- First phalanx of a prosthetic finger. A bag's handle hangs on it: 75 N, up to 37 mm from the knuckle, when walking.
- Datum: knuckle axis; X along the finger, Z to its back. Hinge pins of 3 mm at X = 0 and 41.
- Knuckle: a drive housing 12 mm wide, but 9 mm between the links, whose nose reaches X = 11.3 above Z = 6.6. The finger turns 90° round it.
- Middle joint: the next phalanx has a hub of 7 mm radius, 12.2 mm wide, but 8.8 mm between the links.
- Two links, 1.2 mm thick, slant from the back's side of the knuckle axis (pivots at Z = 2.8 to 5) to the palm's side of the middle joint (Z = -2.8 to -5), at 4.8 to 6 mm from the middle plane.
- Overload release on the X axis: an 8 mm hardened pin with its back at X = 14.4, a die spring 12.9 mm long (240 N, 340 at release), a 1.5 mm seat and an M4 x 4 set screw, reached from the middle joint.
- Neighbouring fingers are 19 mm apart. 240 a year.

The spring presses on this part with 240 N for its whole life. Nylon would creep under that and lose the release setting, so I mill the base from 7075-T6.

It is 16 mm wide, which leaves 3 mm between fingers. Each end is a fork, 12.6 mm inside with 1.7 mm cheeks, for the drive housing and for the next phalanx's hub.

Between the forks is a solid core with a reamed 8 mm bore for the release pin. The bore stops at X = 29.4. From there to X = 33, 3.6 mm of M4 thread carry the set screw, which can be turned as long as the middle joint is open.

The links run in 1.6 mm channels beside the core, open toward the palm so that a cutter reaches them. The channels leave only 0.7 mm beside the bore at its widest. That is the price of a 16 mm finger; above the channels the section is solid, except at the knuckle's end, where the pocket for the housing's nose leaves 1.4 mm over them.

The model, in CadQuery:

```python
"""Finger base."""

import cadquery as cq

BARREL_R = 6
BARREL_STEP = 6.6
NOSE_X = 5.3
KNUCKLE_PIN = 3
PHALANX = 41
LINK_Y = 4.8
PHALANX_SEAM = 14.5  # over the back and sides of the finger base, beyond the knuckle
PHALANX_W, PHALANX_X, PHALANX_PALM, PHALANX_BACK, PHALANX_ENDS, PHALANX_ROUND = 16, (-8, PHALANX + 6.5), -7, (9, 6.9), (7.5, 6.5), (5, 1.5)  # z of the back and radius at each end; radius along the back and round the rest
FORK_X = 7.8
CORE_END = 33
CHANNEL_TOP = (4.9, -0.3)
DETENT_D = 8
DETENT_FLOOR = 29.4
DETENT_SCREW = (4, 4)

LEAD_IN = 0.3
PRESS = 0.02
SEAM_W, SEAM_DEPTH = 0.7, 0.4  # width and depth of the seam line, a shallow groove

NOSE_END = NOSE_X + BARREL_R
FORK = BARREL_R + 0.3
CHANNEL = LINK_Y - 0.1
PHALANX_TOP = cq.Plane(
    origin=(PHALANX_X[0], 0, PHALANX_BACK[0]),
    xDir=(0, 1, 0),
    normal=(PHALANX_X[1] - PHALANX_X[0], 0, PHALANX_BACK[1] - PHALANX_BACK[0]),
)


def phalanx_side():
    (x0, x1), (r0, r1) = PHALANX_X, PHALANX_ENDS
    return (
        cq.Workplane("XZ")
        .polyline([(x0, PHALANX_PALM), (x1, PHALANX_PALM), (x1, PHALANX_BACK[1]), (x0, PHALANX_BACK[0])])
        .close()
        .extrude(PHALANX_W / 2, both=True)
        .edges("|Y").edges("<X").fillet(r0)
        .edges("|Y").edges(">X").fillet(r1)
    )


def phalanx_back(sunk_by=0):
    """The rounded section that runs along the finger's back."""
    half, r = PHALANX_W / 2 - sunk_by, PHALANX_ROUND[0] - sunk_by
    return (
        cq.Workplane(PHALANX_TOP)
        .workplane(offset=-5)
        .moveTo(-half, -25)
        .lineTo(half, -25)
        .lineTo(half, -sunk_by - r)
        .tangentArcPoint((-r, r))
        .lineTo(-half + r, -sunk_by)
        .tangentArcPoint((-r, -r))
        .close()
        .extrude(70)
    )


def channel_top(x):
    return CHANNEL_TOP[0] + (CHANNEL_TOP[1] - CHANNEL_TOP[0]) * (x - FORK_X) / (CORE_END - FORK_X)


half = PHALANX_W / 2
base = (
    phalanx_side()
    .faces("<Y or >Y").edges().fillet(PHALANX_ROUND[1])
    .intersect(phalanx_back())
)

# the forks at both ends, and room for the nose
knuckle_gap = cq.Workplane("XY", origin=(-10, 0, 0)).box(FORK_X + 10, 2 * FORK, 24, centered=(False, True, True))
nose_gap = (
    cq.Workplane("XY", origin=(0, 0, BARREL_STEP - 0.3))
    .box(NOSE_END + 0.8, 2 * FORK, 12 - (BARREL_STEP - 0.3), centered=(False, True, False))
    .edges("|Z").fillet(5.5)
)
end_gap = cq.Workplane("XY", origin=(CORE_END, 0, 0)).box(60 - CORE_END, 2 * FORK, 24, centered=(False, True, True))
base = base.cut(knuckle_gap).cut(nose_gap).cut(end_gap)

# the links' channels, open to the palm's side
for y in (FORK, -CHANNEL):
    channel = (
        cq.Workplane("XZ", origin=(0, y, 0))
        .polyline([(0, channel_top(0)), (PHALANX, channel_top(PHALANX)), (PHALANX, -12), (0, -12)])
        .close()
        .extrude(FORK - CHANNEL)
    )
    base = base.cut(channel)

# the breakaway
detent = (
    cq.Workplane("XY")
    .polyline([
        (FORK_X, 0),
        (FORK_X, DETENT_D / 2 + LEAD_IN),
        (FORK_X + LEAD_IN, DETENT_D / 2),
        (DETENT_FLOOR - 0.6, DETENT_D / 2),
        (DETENT_FLOOR - 0.6, DETENT_D / 2 - 0.1),
        (DETENT_FLOOR, DETENT_D / 2 - 0.1),
        (DETENT_FLOOR, DETENT_SCREW[0] / 2),
        (CORE_END, DETENT_SCREW[0] / 2),
        (CORE_END, 0),
    ])
    .close()
    .revolve(360, (0, 0, 0), (1, 0, 0))
)
base = base.cut(detent)

# close holes for the pins, with a lead-in
pin_r = (KNUCKLE_PIN - PRESS) / 2
pin_hole = (
    cq.Workplane("XY")
    .polyline([(0, half), (pin_r + LEAD_IN, half), (pin_r, half - LEAD_IN), (pin_r, -10), (0, -10)])
    .close()
    .revolve(360, (0, 0, 0), (0, 1, 0))
)
for x in (0, PHALANX):
    base = base.cut(pin_hole.translate((x, 0, 0)))

seam = (
    cq.Workplane("XY", origin=(PHALANX_SEAM, 0, 0))
    .box(SEAM_W, 18, 24, centered=(False, True, True))
    .cut(phalanx_back(SEAM_DEPTH))
)
result = base.cut(seam)
```
